Small part, 1,800 a year: six in each stepping trainer, beside the spherical bearings of the leg rods.

The bearings are 15 × 26 mm. The inner ring is a 22 mm ball, 12 mm wide, and the outer ring is 9 mm wide. The outer ring must be free to tilt a little. All pins are 15 mm.

- On the crank pin, two of these bearings sit 18 mm apart, centre to centre. The spacer keeps their inner rings apart while an M6 end screw clamps the stack with up to 9 kN.
- In the shank's fork, 25 mm wide inside, one bearing sits in the middle with a spacer on each side and about 1 mm of float in all.

It works near the child and cannot be repainted.

Both places ask for the same length. On the crank pin, 18 less one bearing's width leaves 6 mm. In the fork, 12 + 2 × 6 = 24, which gives the 1 mm of float. So one ring serves all six positions.

The bearing sets the outside diameter. The ball's flat face is 18.4 mm across, and the outer ring's mouth opens at about 20. At 19 mm the spacer supports the whole face and still stays inside the mouth, so the ring can tilt. The bore is 15.2 mm, an easy slide on the pin.

Ball and spacer then touch over about 86 mm². Under 9 kN that is 105 MPa, which 303 stainless takes. I choose that steel because it turns freely and needs no coating, and a coating would change the clamped length. It is drilled, turned and parted from bar, then tumbled to take off the burrs.

The model, in CadQuery:

```python
"""Pin spacer."""

import cadquery as cq

LINK_Y = 192
THIGH_T = 20
PIN_D = 15
BALL_W = 12
PIN_SHIM = (21, 15.1, 2)
THIGH_OUT = LINK_Y + THIGH_T / 2
HIP_ROD_Y = THIGH_OUT + PIN_SHIM[2] + BALL_W / 2

PIN_SPACER = (PIN_D + 4, PIN_D + 0.2, HIP_ROD_Y - LINK_Y - BALL_W)


def spacer(outside, bore, length):
    return cq.Workplane("XY").circle(outside / 2).circle(bore / 2).extrude(length)


def make_pin_spacer():
    return spacer(*PIN_SPACER)


result = make_pin_spacer()
```
